Base of a label applicator's valve box, hung on a printer like a door. Datum: lower right corner of the printer-side face; X up, Y across, mm.

- Printer's 5 mm hinge pin: along X at Y 77, 5 above the face, bearing at X 57–66.
- Hinge strip, X 360–382: M4 (372.5,37), 4 mm pin (372.5,18.5), M5 thumb screw (372.5,54.5).
- Spacers, M4: (171,15.5), whose screw runs on through the plate into the bar, and (352.5,20). Latch, M3: (352.5,59.5).
- Air corner piece, X 0–40: M3 (31,6.7), (31,16); fitting (19,16).
- Box behind, X 0–290, Y 0–83. Bar: M4 (153.5,13), (250,13); 4 mm dowels (108,11), (240,11). Manifold: M4 (171,73), (184,73). Far wall: M3 (286.5,60).
- Other M3: (13,27), (13,69.5), (50,11), (88,11), (49.5,52), (90.5,52), (244,38), (278,38), (215,44), (235,44).
- Two 4 mm tubes and three leads leave the box to edge Y 0 at X 256–275, under a 1 mm cover, top 5 above the face.
- A flat cable to the printer, 11.4 mm wide, comes up from the box at X 225, Y 77.

Landing puts 100 N square to the plate at X 372. 150 yearly.

Everything locates from this piece, so I mill it from one 6061-T6 plate, with the middle hinge lug in one piece with it. At 150 a year a casting die wouldn't pay. Mating areas stay masked when it is painted.

The plate is 385 x 83 mm and 7 mm thick. That leaves 1.4 mm of metal over the blind M3 holes from behind, and lets M4 cap heads sink 4.2 mm, out of the printer's way. Beyond the box and in the cable channel it is 5 mm thick. Beside the tubes' opening 62 mm of width remain, and 100 N on a 115 mm lever gives 11 500 / (62 × 5² / 6) = 45 MPa, which is low for this alloy.

Rims 5 to 6 mm high run along the edges, and ribs 4 mm high carry the cable cover level with the lower ones. Only 4 mm would then remain for the 4 mm tubes, so their channel is sunk 2 mm. An L-shaped opening lets tubes, leads and the flat cable up from the box. Inside corners in the rims and pockets keep the cutter's 3.2 mm radius.

The model, in build123d:

```python
"""Back plate. Its origin is on the box's side, 7 mm behind the printer-side face, and Z points to the printer."""

import math
from build123d import *

UP = (0, 0, 1)
DOWN = (0, 0, -1)
FAR = (1, 0, 0)
LEFT = (0, 1, 0)
PITCH = {2: 0.4, 2.5: 0.45, 3: 0.5, 4: 0.7, 5: 0.8, 6: 1, 8: 0.75, 9.73: 0.907, 16: 1.5}  # M8 and M16 are fine; 9.73 is G1/8
CORE = {2: 1.6, 2.5: 2.05, 3: 2.5, 4: 3.3, 5: 4.2, 6: 5, 8: 7.25, 9.73: 8.8, 16: 14.5}
CLEAR = {2: 2.4, 2.5: 2.9, 3: 3.4, 4: 4.5, 5: 5.5, 6: 6.6}
SEAT = {3: 6, 4: 8, 5: 9.5, 6: 11}
CUTTER_R = 3.2  # upright inside corners in rims and pockets keep the cutter's radius
DOWEL_PLAY = 0.03
BOX_W = 83
BOX_L = 290
PLATE_L = 385
PLATE_T = 7
RIM_H = 5
RIM_W = 5.5
FAR_RIM_W = 3
LEFT_RIM_W = 3
OVERHANG_STEP = 2
HINGE_Y, HINGE_D, LUG_R = 77, 5, 6
NEAR_LUG_L, NEAR_LUG_Y, NEAR_LUG_HOLE = 28, 65, (7, 69.5)
MID_LUG_X, LUG_RELIEF, LUG_RELIEF_DEEP = (57, 66), ((50, 57), (60, 80)), 1
LEFT_RIM_X = (245, 346)
CABLE_COVER_X = (244, 319)
CABLE_COVER_T = 1
NEAR_LUG_GROOVE, SPARE_NOTCH_H, DECK_POCKET_DEEP, LEFT_RIM_H = 1.5, 2, 4, 6
RIB_W, RIB_YS, RIB_TOE_X, RIB_END_X, RIB_SCREW_X = 5, (23, 57.5), 231, 254, 249.5
FAR_RIB_Y, FAR_RIB_X = (37, 43.5), (309, 331)
CHANNEL_X, CHANNEL_DEEP, SPARE_NOTCH_X = (256, 275), 2, (287, 309)
SPARE_GROOVE_D, SPARE_GROOVE_DEEP, SPARE_GROOVE_PITCH = 5, 1.5, 7
CABLE_SLOT = [(215, 68, 3.2), (234, 68, 2), (234, 62, 3), (259, 62, 3.2), (259, 80, 3.2), (215, 80, 3.2)]
DECK_POCKET = ((105, 112), (59, 75))
BAR_SCREWS, MANIFOLD_SCREWS = [(153.5, 13), (250, 13)], [(171, 73), (184, 73)]  # the second bar screw lies under the cable cover
BAR_DOWELS, BAR_DOWEL_OUT, WALL_TOP_SCREW_Y = [(108, 11), (240, 11)], 3.8, 60
WASHERS = [(171, 15.5), (352.5, 20)]
STRIP_MID_X, STRIP_PIN_Y, STRIP_SCREW_Y, THUMB_Y = 372.5, 18.5, 37, 54.5
LATCH_X = 352.5
LATCH_SCREW_Y = 59.5
CORNER_L = 40
AIR_PORT = (19, 16)
AIR_HOLE_D = 10
PIN_D = 4
CORNER_SCREWS = [(31, 6.7), (31, 16)]
LEDGE_SCREWS = [(13, 27), (13, 69.5)]
SIDE_SCREWS = [(50, 11), (88, 11)]
BAR_X = (98, 283)
EJECTOR_AT = (70, 52)
EJECTOR_SCREW_X = 20.5
REDUCER_AT = (261, 38)
REDUCER_SCREW_X = 17
BOARD_X = 194
HEADER_AT = (31, 38)
GRIP_AT = (BOARD_X + HEADER_AT[0], 44)
GRIP_SCREW_X = 10


def block(x, y, z, mode=Mode.ADD):
    with Locations((min(x), min(y), min(z))):
        Box(abs(x[1] - x[0]), abs(y[1] - y[0]), abs(z[1] - z[0]), align=Align.MIN, mode=mode)


def about(middle, width):
    return middle - width / 2, middle + width / 2


def polar(radius, angle):
    return radius * math.cos(math.radians(angle)), radius * math.sin(math.radians(angle))


def outline(corners):
    """A sketch through corners (u, v) or (u, v, radius)."""
    with BuildSketch(mode=Mode.PRIVATE) as sketch:
        Polygon(*[c[:2] for c in corners], align=None)
        for c in corners:
            if len(c) > 2:
                fillet(sketch.vertices().sort_by_distance((*c[:2], 0))[0], c[2])
    return sketch.sketch


def prism(plane, corners, span, mode=Mode.ADD):
    """An outline on Plane.XY, YZ or XZ, extruded over a span of the third axis."""
    way = Vector([abs(c) for c in plane.z_dir])
    extrude(Pos(way * span[0]) * (plane * outline(corners)), span[1] - span[0], dir=way, mode=mode)


def rounded(u, v, r):
    return [(u[0], v[0], r), (u[1], v[0], r), (u[1], v[1], r), (u[0], v[1], r)]


def boss(points, way, d, length, mode=Mode.ADD):
    with Locations(*[Plane(p, z_dir=way) for p in points]):
        Cylinder(d / 2, length, align=(Align.CENTER, Align.CENTER, Align.MIN), mode=mode)


def drill(points, way, d, depth):
    boss(points, way, d, depth, Mode.SUBTRACT)


def tap(points, way, m, depth):
    """A blind tapped hole; the core hole runs on under the thread."""
    drill(points, way, m, depth)
    drill(points, way, CORE[m], depth + 1.6 * PITCH[m])


def ream(points, way, d, depth):
    """A blind reamed hole; its pilot hole runs on."""
    drill(points, way, d, depth)
    drill(points, way, round(d - 0.2, 1), depth + 0.8)


def counterbore(points, way, m, seat, depth, d=None):
    drill(points, way, CLEAR[m], depth)
    drill(points, way, d or SEAT[m], seat)


def lead_in(points, way, d, size=0.5):
    with Locations(*[Plane(p, z_dir=way) for p in points]):
        Cone(d / 2 + size, d / 2, size, align=(Align.CENTER, Align.CENTER, Align.MIN), mode=Mode.SUBTRACT)


def countersink(points, way, m, depth):
    drill(points, way, CLEAR[m], depth)
    lead_in(points, way, CLEAR[m], (2.24 * m - CLEAR[m]) / 2)


def at_z(z, points):
    return [(x, y, z) for x, y in points]


ejector_screws = [(EJECTOR_AT[0] + side * EJECTOR_SCREW_X, EJECTOR_AT[1]) for side in (-1, 1)]
reducer_screws = [(REDUCER_AT[0] + side * REDUCER_SCREW_X, REDUCER_AT[1]) for side in (-1, 1)]
spare_grooves = [sum(SPARE_NOTCH_X) / 2 + k * SPARE_GROOVE_PITCH for k in (-1, 0, 1)]
wall_top_screw = ((BAR_X[1] + BOX_L) / 2, WALL_TOP_SCREW_Y)
grip_screws = [(GRIP_AT[0] + side * GRIP_SCREW_X, GRIP_AT[1]) for side in (-1, 1)]

deck, rim, rib = PLATE_T, PLATE_T + RIM_H, PLATE_T + RIM_H - CABLE_COVER_T
far_rim_x, left_rim_y = PLATE_L - FAR_RIM_W, BOX_W - LEFT_RIM_W
with BuildPart() as plate:
    block((0, PLATE_L), (0, BOX_W), (0, deck))
    block((BOX_L, PLATE_L), (0, BOX_W), (0, OVERHANG_STEP), Mode.SUBTRACT)
    # rims
    prism(Plane.XY, [(CORNER_L, 0), (PLATE_L, 0), (PLATE_L, BOX_W), (far_rim_x, BOX_W), (far_rim_x, RIM_W, CUTTER_R), (CORNER_L, RIM_W)], (deck, rim))
    block(LEFT_RIM_X, (left_rim_y, BOX_W), (deck, deck + LEFT_RIM_H))
    block(SPARE_NOTCH_X, (0, RIM_W), (deck + SPARE_NOTCH_H, rim), Mode.SUBTRACT)
    drill([(x, 0, deck + SPARE_NOTCH_H - SPARE_GROOVE_DEEP + SPARE_GROOVE_D / 2) for x in spare_grooves], LEFT, SPARE_GROOVE_D, RIM_W)
    # hinge lugs; the near one is grooved for the hinge pin
    block((0, NEAR_LUG_L), (NEAR_LUG_Y, BOX_W), (deck, rim))
    block((0, NEAR_LUG_L), about(HINGE_Y, 6.4), (deck + NEAR_LUG_GROOVE, rim), Mode.SUBTRACT)
    shoulder = polar(LUG_R, 135)
    toe = HINGE_Y + shoulder[0] - shoulder[1] - RIM_H
    prism(Plane.YZ, [(toe - 4, 1), (BOX_W, 1), (BOX_W, rim), (HINGE_Y, rim), (HINGE_Y + shoulder[0], rim + shoulder[1]), (toe, deck, 4), (toe - 4, deck)], MID_LUG_X)
    boss([(MID_LUG_X[0], HINGE_Y, rim)], FAR, 2 * LUG_R, MID_LUG_X[1] - MID_LUG_X[0])
    drill([(MID_LUG_X[0], HINGE_Y, rim)], FAR, HINGE_D, MID_LUG_X[1] - MID_LUG_X[0])
    prism(Plane.XY, rounded(*LUG_RELIEF, CUTTER_R), (deck - LUG_RELIEF_DEEP, rim), Mode.SUBTRACT)
    tap(at_z(rim, [NEAR_LUG_HOLE]), DOWN, 4, 5)
    # ribs under the cable cover
    for y in RIB_YS:
        prism(Plane.XZ, [(RIB_TOE_X, deck), (RIB_END_X, deck), (RIB_END_X, rib), (CABLE_COVER_X[0], rib)], about(y, RIB_W))
    prism(Plane.XZ, [(FAR_RIB_X[0], deck), (FAR_RIB_X[1], deck), (CABLE_COVER_X[1], rib), (FAR_RIB_X[0], rib)], FAR_RIB_Y)
    tap([(RIB_SCREW_X, y, rib) for y in RIB_YS], DOWN, 2.5, 6.5)
    # cable ways
    prism(Plane.XY, [(CHANNEL_X[0], -1), (CHANNEL_X[1], -1), (CHANNEL_X[1], left_rim_y, CUTTER_R), (CABLE_SLOT[2][0] + 5, left_rim_y), (CABLE_SLOT[2][0] + 5, CABLE_SLOT[2][1]), (CHANNEL_X[0], CABLE_SLOT[2][1])], (deck - CHANNEL_DEEP, rim), Mode.SUBTRACT)
    prism(Plane.XY, CABLE_SLOT, (0, deck), Mode.SUBTRACT)
    prism(Plane.XY, rounded(*DECK_POCKET, CUTTER_R), (deck - DECK_POCKET_DEEP, deck), Mode.SUBTRACT)
    # fastenings
    counterbore(at_z(deck, BAR_SCREWS[:1] + MANIFOLD_SCREWS), DOWN, 4, 4.2, deck)
    countersink(at_z(deck, BAR_SCREWS[1:]), DOWN, 4, deck)
    ream(at_z(0, BAR_DOWELS), UP, 4 + DOWEL_PLAY, BAR_DOWEL_OUT + 0.5)
    countersink(at_z(deck, [wall_top_screw]), DOWN, 3, deck)
    drill(at_z(deck, WASHERS[:1]), DOWN, CLEAR[4], deck)
    drill(at_z(deck, WASHERS[1:] + [(STRIP_MID_X, STRIP_SCREW_Y)]), DOWN, 4, deck)
    drill([(LATCH_X, LATCH_SCREW_Y, deck)], DOWN, 3, deck)
    drill([(STRIP_MID_X, THUMB_Y, deck)], DOWN, 5, deck)
    drill([(STRIP_MID_X, STRIP_PIN_Y, deck)], DOWN, PIN_D + 0.2, deck)
    drill(at_z(0, CORNER_SCREWS), UP, CLEAR[3], deck)
    drill(at_z(0, [AIR_PORT]), UP, AIR_HOLE_D, deck)
    tap(at_z(0, LEDGE_SCREWS + SIDE_SCREWS + ejector_screws + reducer_screws + grip_screws), UP, 3, 4.8)

result = plate.part
```
